We need 2,000,000 electrodes a year for a single-use cuvette, two in each. The part takes a pulse of up to 3 kV from a spring contact outside to the liquid inside.

Measure from the cuvette's vertical axis. The contact face lies at 6.25 mm, flush with a 12.5 mm square outside with 0.3 mm corners; the contact is 10 mm wide. The wet face lies at 1.0 mm and closes a well up to 9.2 mm wide; at least 0.8 mm more on each side must be buried for the seal. The length is 23.5 mm.

Clear plastic is injected round the part and is all that holds it. Mould steel seals against any metal that shows at the cuvette's sides. Before injection a pad presses the contact face with 5 kN towards a steel blade on the wet face, and is then locked. Keep each one under 2.5 g, and cheap enough to throw away.

Two flat faces 5.25 mm apart, a hold in plastic and a 2.5 g limit lead to an H section. A solid block behind the same faces would weigh 3.8 g and give the plastic no groove to fill; the H weighs 33.3 mm² x 23.5 mm x 2.7 g/cm³ = 2.1 g.

The section is the same throughout, so it is extruded in aluminium 6063-T6, cold drawn to size and sawn, with no machining. It stays bare, as anodising insulates.

The outer plate is 12.5 x 1.4 mm. The inner one is 11 x 0.9 mm, which buries 0.9 mm beyond each end of the well. The 2 mm web carries the pad's force at 5,000 / 47 = 106 MPa, below a yield of about 170 MPa. The inner plate's 0.3 mm corners ease the stress in the plastic, and the 0.4 mm radii at the roots of the web ease it in the metal. The outer plate's back edges stay sharp, because the mould shuts off there.

The part in build123d (millimetres):

```python
"""Electrode."""

from build123d import *

SIDE = 12.5  # standard cuvette, 12.5 x 12.5 x 45, for a sprung holder of 12.65 to 13
CORNER_R = 0.3
GAP = 2  # between the electrodes, within 0.05; the mould's core sets it
ELECTRODE_H = 23.5
OUTER_T = 1.4
INNER_W, INNER_T = 11, 0.9  # wider than the well by 0.9 or more at each end, where the plastic seals on it
WEB_T = 2
ROOT_R = 0.4


def electrode_section():
    """Corners (x, y, radius) of the H, about the cuvette's axis. The outer plate is flush with the body."""
    contact, back = SIDE / 2, SIDE / 2 - OUTER_T
    wetted, buried = GAP / 2, GAP / 2 + INNER_T
    half = [
        (SIDE / 2, -contact, CORNER_R),
        (SIDE / 2, -back, 0),  # sharp, as the mould shuts off here
        (WEB_T / 2, -back, ROOT_R),
        (WEB_T / 2, -buried, ROOT_R),
        (INNER_W / 2, -buried, CORNER_R),
        (INNER_W / 2, -wetted, CORNER_R),
    ]
    return half + [(-x, y, r) for x, y, r in reversed(half)]


corners = electrode_section()
with BuildPart() as electrode:
    with BuildSketch() as section:
        Polygon(*[(x, y) for x, y, _ in corners], align=None)
        for x, y, radius in corners:
            if radius:
                fillet(section.vertices().sort_by_distance((x, y, 0))[0], radius)
    extrude(amount=ELECTRODE_H)

result = electrode.part
```
